- Users pull and push the door of a bench drying cabinet by this part, with bare or gloved fingers.
- Door: a flat plastic front wall, 3 mm thick, with two 4.5 mm holes, one 96 mm above the other. They lie 141 mm right of the door's middle and can be reached from behind before the pane goes in.
- Room: the door's border runs from 123 to 149 mm right of its middle. The window beside it must stay clear. Up to 70 mm is free in front of the door.
- Loads: 40 N push to shut; 70 N pull at mid-length, as when the seal clings.
- Wiped often with water and neutral detergent, for years.
- 2,000 a year.

A bow of 8 mm round rod in 304 stainless steel suits a part that is gripped and wiped daily: polished, it has no coating to wear through.

- The legs stand 96 mm apart to meet the door's holes. The grip's centreline is 22 mm out, so 18 mm stays free behind it for fingers.
- Strength is ample. Even taken as a simple beam, the grip sees 70 x 96 / 4 = 1,680 N mm, and 1,680 / 50.3 = 33 MPa, far below the steel's yield of about 200 MPa.
- The bends have a 9 mm radius at the centreline, just over one rod diameter.
- Each leg is tapped M4 from its end, 9 mm deep, so the screws hide behind the door wall. The thread leaves 2 mm of steel round it and ends 4 mm before the bend begins.

The rod is bent, then drilled and tapped, then polished. It needs no mould and no welded feet.

The part in build123d (millimetres):

```python
"""Handle. The origin lies on the door's front face, midway between its two holes; Y points up the door and Z out toward the user."""

from math import radians, tan
from build123d import *

HANDLE_PITCH = 96
HANDLE_D = 8
HANDLE_OUT = 22
HANDLE_R = 9
HANDLE_TAP = 9


class Round(BasePartObject):
    """A cylinder from z0 to z1, or a cone that narrows toward z1."""

    def __init__(self, d, z0, z1, angle=0, mode=Mode.ADD):
        plane, height = Plane((0, 0, z0), z_dir=(0, 0, z1 - z0)), abs(z1 - z0)
        tip = d / 2 - height * tan(radians(angle))
        super().__init__(Solid.make_cone(d / 2, tip, height, plane) if angle else Solid.make_cylinder(d / 2, height, plane), mode=mode)


half = HANDLE_PITCH / 2
with BuildPart() as handle:
    with BuildLine(Plane.YZ):
        FilletPolyline((-half, 0), (-half, HANDLE_OUT), (half, HANDLE_OUT), (half, 0), radius=HANDLE_R)
    with BuildSketch(Plane((0, -half, 0))):
        Circle(HANDLE_D / 2)
    sweep()
    with GridLocations(0, HANDLE_PITCH, 1, 2):      # M4 at 96 centres
        Round(4, 0, HANDLE_TAP, mode=Mode.SUBTRACT)

result = handle.part
```
